This conductor links two columns of solar cells and connects them to two junction boxes, centred at x = 0 and x = 368 mm. Let z = 0 be its front, where the cell wires are soldered.

Ten wires arrive at x = 20 to 164 and ten at x = 204 to 348, from both sides. They end 0.5 mm from the centreline. Cells begin 8 mm either side of it.

In each box the conductor must reach a terminal whose top is at z = 5.7. The terminal begins 5 mm from the box's centre, on the side toward the other box, behind an opening 10 mm wide. On the way up is a round 12 mm hole on the box's centre. A neighbour's conductor uses the other half of hole and opening, 12 V apart; keep 2 mm or more from the centre.

It carries up to 13.8 A, embedded in film or potting. The boxes are fitted after the cells are sealed in. Yearly need: one million.

The wires fix a long flat run, and the boxes, fitted later, call for ends that can still be bent. Soft copper strip, 6 x 0.4 mm and tinned, does both. It is cut and bent, and each tail is folded only once it stands in its terminal.

The 6 mm width puts 2.5 mm of ribbon under each wire's end and leaves 5 mm to the cells. It also leaves 2 mm either side in the 10 mm opening. At 2.4 mm², 13.8 A gives 5.8 A/mm².

Each tail rises with its outer face 2.5 mm from the box's centre. Its farthest corner is 4.2 mm from the centre, inside the hole's 6 mm radius. It then folds toward the other box and ends 11.7 mm from the centre, so 6.7 mm lies on the terminal for solder. The inside bend radius is 0.4 mm, one thickness.

CAD program (CadQuery, mm):

```python
"""Inner ribbon."""

import cadquery as cq

CELL_W = 182
CELL_T = 0.18
COLUMN_GAP = 2
COLUMN_PITCH = CELL_W + COLUMN_GAP
MID_RIBBON_W = 6
MID_RIBBON_T = 0.4
GROUP_PITCH = 2 * COLUMN_PITCH
BREAK = 5  # between this ribbon's tail and its neighbour's in each box; if they touched, a group of cells would be shorted
TAIL_R, TAIL_FOLD = 0.4, 9
GLASS_T = 3.2
FILM_T = 0.5
BACKSHEET_T = 0.3
LIP_T = 3
BOND = 0.5
Z_GLASS = LIP_T + BOND
Z_FUSED = Z_GLASS + GLASS_T + FILM_T  # where the two films meet, in the middle of the cells
Z_CELL = Z_FUSED - CELL_T / 2
Z_BACKSHEET = Z_FUSED + FILM_T
Z_BACK = Z_BACKSHEET + BACKSHEET_T
BED_T = 0.8
SEAT = 3.2
TERMINAL_T = 0.8
TAIL_X = (BREAK + MID_RIBBON_T) / 2
Z_BOX = Z_BACK + BED_T
TAIL_H = Z_BOX + SEAT + TERMINAL_T - Z_CELL


def loop(offset, radius):
    """Rounded block whose sides lie at an offset from the ribbon's middle line."""
    return (
        cq.Workplane("XY", origin=(GROUP_PITCH / 2, 0, (TAIL_H + MID_RIBBON_T) / 2))
        .box(GROUP_PITCH - 2 * TAIL_X + 2 * offset, MID_RIBBON_W, TAIL_H + 2 * offset)
        .edges("|Y")
        .fillet(radius)
    )


# the opening between the ends of the folded tails
gap = cq.Workplane("XY", origin=(GROUP_PITCH / 2, 0, TAIL_H + MID_RIBBON_T / 2)).box(
    GROUP_PITCH - 2 * (TAIL_X + TAIL_FOLD), 2 * MID_RIBBON_W, 2 * MID_RIBBON_T
)

result = (
    loop(MID_RIBBON_T / 2, TAIL_R + MID_RIBBON_T)
    .cut(loop(-MID_RIBBON_T / 2, TAIL_R))
    .cut(gap)
)
```
